Each of these 78 pieces a year rides on the two strands of a digging chain and holds the carbide picks that cut a trench in stony seabed clay. The strands run 115 mm either side of the middle, each with a flat pad 110 mm wide and 140 mm along the chain, a round driving boss in its centre 39.8 mm across and 20 mm high, and an M24 thread 40 mm ahead of and behind the boss; the next piece follows at 228.6 mm. Pick holders 44 mm wide are welded on up to 276 mm from the middle, but none is centred between 72 and 158 mm, where the screws' heads lie; the outermost have their tips 38 mm further out and 93 mm beyond the plate's face, and in the worst case one outermost pick takes the chain's whole peak pull of 101 kN.

Stones scrape this piece all day, so it is cut from 25 mm wear plate of 450 HB and drilled. The pick holders are welded on warm, because such steel cracks if it is welded cold.

It is 600 mm long: the outermost holders reach 276 + 22 = 298 mm. Along the chain it measures 160 mm, which covers the pads and leaves 69 mm to the next carrier for spoil.

Two 40 mm holes sit over the driving bosses and take the pull, so the four M24 screws, in 26 mm holes, only hold the plate down. The plate is 5 mm thicker than the bosses are high, and they stay below its face.

With 101 kN on an outermost pick, the lever from its tip to the strand is 199 mm and the moment 20.1 kN m. On the section through the holes (78,000 mm³) that is about 260 MPa, far below the yield of wear plate.

The same pull also twists the plate outside the pad, since the tip stands 93 + 12.5 = 105.5 mm from the middle of its thickness: 10.7 kN m. On the full 160 x 25 mm section (30,000 mm³ in torsion) that is about 355 MPa of shear, as severe as 615 MPa of tension. This governs, and is a little over half the yield of wear plate, about 1,100 MPa.

The part in FreeCAD (millimetres):

```python
"""Pick carrier."""

import FreeCAD as App
import Part
from FreeCAD import Vector

SIDES = (-1, 1)  # left, right
CLEAR = {3: 3.4, 8: 9, 12: 13.5, 16: 17.5, 20: 22, 24: 26, 36: 39}  # ISO 273 medium holes
STRAND_X = 115
CARRIER = (600, 160)
CARRIER_T = 25
CARRIER_BOLT_Y, DRIVE_BOSS = (-40, 40), (40, 20)  # a boss on each pad of the chain drives the carrier; its screws only hold it down


def holes(points, d):
    """Round holes through the carrier, as cylinders to cut."""
    return [Part.makeCylinder(d / 2, CARRIER_T + 2, Vector(x, y, -1)) for x, y in points]


length, width = CARRIER
plate = Part.makeBox(length, width, CARRIER_T, Vector(-length / 2, -width / 2, 0))
plate = plate.makeFillet(12, [e for e in plate.Edges if abs(e.Length - CARRIER_T) < 1e-6])
plate = plate.cut(
    holes([(way * STRAND_X, y) for way in SIDES for y in CARRIER_BOLT_Y], CLEAR[24])
    + holes([(way * STRAND_X, 0) for way in SIDES], DRIVE_BOSS[0])
)

result = plate
Part.show(result)
```
